- Braces a robot's top plate on its floor plate beside the display post, and carries a fan on one side or a speaker on the other.
- Datum: the fan's axis on its mounting face; x forward, y outboard, z up.
- Floor plate at z = −120.25, top plate at z = +120.25. At both, M6 screws come from outside at x = −33.5, y = −28 and +30. Their inner ends can't be reached once the plates are on.
- Fan or speaker: four M4 screws on a 71.5 mm square, put in from the front; air opening 76 mm.
- Load: 130 N sideways at the top, from a hand on the display.
- Room: y −52 to +52, x back to −50. Leads run along the floor inboard of it, and a lug of the shell and a range sensor stand behind it.
- 400 a year, left and right together.

A channel does both jobs: its upright web takes the fan, and its two flanges lie against the plates. I bend it from 3 mm mild steel, 95 mm wide, with 46 mm flanges pointing aft. The holes repeat in both flanges, so the same piece turned over serves the other side.

The M6 screws need threads that hold themselves, so clinch nuts are pressed into the flanges before the cheek goes in.

The flanges are the weak place, because their screws sit 32 mm behind the web's middle. While the plates stay level, each end of the web takes 130 N × 120 mm, or 15.6 N m. This lifts one side of the flange against a screw 75 mm from the opposite edge, with 208 N. On the 32 mm lever that makes 6.7 N m on 71 mm³, for half the flange's width, or about 94 MPa. Mild steel yields at 235 MPa, so 3 mm is enough.

The air opening leaves strips of 10 and 9 mm beside it. Each strip takes 65 N, with a lever of about 38 mm to the end of the opening: 2.5 N m on 40 mm³ in the narrower one, or about 61 MPa. That is well within mild steel, so the opening needs no stiffening rim. The cheek is zinc plated.

The part in CadQuery (millimetres):

```python
"""Post cheek. Braces the top plate on the floor beside the post, and carries the fan or the speaker. Turned over, it serves on the right.

The origin is at mid-height on the web's front face, at its inboard edge; the fan's axis lies at y = 48."""

import cadquery as cq

clinch_nuts = {4: (5.4, 7.9, 2), 6: (8.7, 11, 4)}

groove_z = 319.5
floor_z, floor_t, top_t = 69, 6, 4
floor_top, top_z = floor_z + floor_t, groove_z - top_t
vent_y = 98
post_x = -383
post_bolt_x = -22.5
upright_l = top_z - floor_top
cheek_t, cheek_x, cheek_y, cheek_w, cheek_flange = 3, -372, 50, 95, 46
cheek_screws = [(post_x + post_bolt_x, 70), (post_x + post_bolt_x, 128)]
fan_holes = 71.5
fan_bore = 76


def rounded_block(length, height, r):
    """A block from the flanges' free edges towards the web, with its two far edges rounded."""
    return (
        cq.Workplane("XY")
        .box(length, cheek_w, height, centered=(False, False, True))
        .edges(">X and |Y")
        .fillet(r)
        .translate((-cheek_flange, 0, 0))
    )


t, half = cheek_t, upright_l / 2
cheek = rounded_block(cheek_flange, upright_l, 2 * t).cut(
    rounded_block(cheek_flange - t, upright_l - 2 * t, t)
)

screw_holes = (
    cq.Workplane("XY")
    .pushPoints([(x - cheek_x, y - cheek_y) for x, y in cheek_screws])
    .circle(clinch_nuts[6][0] / 2)
    .extrude(half + 1, both=True)
)
fan_cutout = (
    cq.Workplane("YZ", origin=(0, vent_y - cheek_y, 0))
    .circle(fan_bore / 2)
    .rarray(fan_holes, fan_holes, 2, 2)
    .circle(2)
    .extrude(-t)
)

result = cheek.cut(screw_holes).cut(fan_cutout)
```
